A drone's spray nozzle needs an insert that sets the liquid spinning just before it leaves, so that it opens into a hollow cone. Two nozzles per craft, 1,000 inserts a year.

Datum: the nozzle's axis, at the step where the insert seats. Upstream of the step the bore is 3.5 mm. Downstream is a chamber 3 mm across, which narrows to a 1 mm outlet. A coil spring, 3.3 mm outside and of 0.2 mm wire, pushes the insert onto the step with 0.11 N. Its other end works a valve and needs the insert's back face 1.2 mm from the step.

Flow is 0.23 litres a minute at about 0.9 bar. The liquid is water-mixed crop spray, strained to 0.18 mm. Users unscrew the nozzle in the field to clean it, so the insert must fall out by itself and can't depend on being put back a certain way round.

The insert is a plain disc with two slanted holes. Brass turns and drills cleanly at this size and bears wet spray, so I turn it on the end of a rod, drill it there and part it off last, while there is still something to hold.

It is 3.4 mm across, 0.1 mm under the bore, so it drops out when the nozzle is opened. That still leaves about 0.2 mm of rim on the step, a little less beside the holes. The thickness is the 1.2 mm that the spring needs.

The holes are 0.8 mm, over four times the strainer's opening. They slant by 45 degrees, 0.75 mm off the axis on opposite sides, and so drive the liquid round the same way. At 0.23 litres a minute it passes them at 3.8 m/s. Turned over, the disc still spins it in the same sense.

A drill would skid on a slanted start, so each hole begins on a 1 mm spot face, square to it.

The part in CadQuery (millimetres):

```python
"""Swirl core. Two slanted holes spin the liquid in the chamber before the orifice; z = 0 is the face that the valve's spring and the flow press on the tip's step.
It lies loose, either way up, and drops out for cleaning."""

import cadquery as cq

TIP_BORE = 3.5
SWIRL_CORE_T, SWIRL_PLAY, SWIRL_HOLE, SWIRL_HOLE_R, SWIRL_ANGLE = 1.2, 0.1, 0.8, 0.75, 45
SWIRL_SPOT_D, SWIRL_SPOT_AT = 1, 0.3  # spot faces, square to the holes, on which the drill starts: diameter, and height over the hole's middle

spot = cq.Workplane("XY").workplane(offset=SWIRL_SPOT_AT).circle(SWIRL_SPOT_D / 2).extrude(TIP_BORE)
hole = (
    cq.Workplane("XY")
    .circle(SWIRL_HOLE / 2)
    .extrude(TIP_BORE / 2, both=True)
    .union(spot)
    .rotate((0, 0, 0), (1, 0, 0), SWIRL_ANGLE)
    .translate((SWIRL_HOLE_R, 0, -SWIRL_CORE_T / 2))
)

core = cq.Workplane("XY").circle((TIP_BORE - SWIRL_PLAY) / 2).extrude(-SWIRL_CORE_T)
for turn in (0, 180):
    core = core.cut(hole.rotate((0, 0, 0), (0, 0, 1), turn))

result = core
```
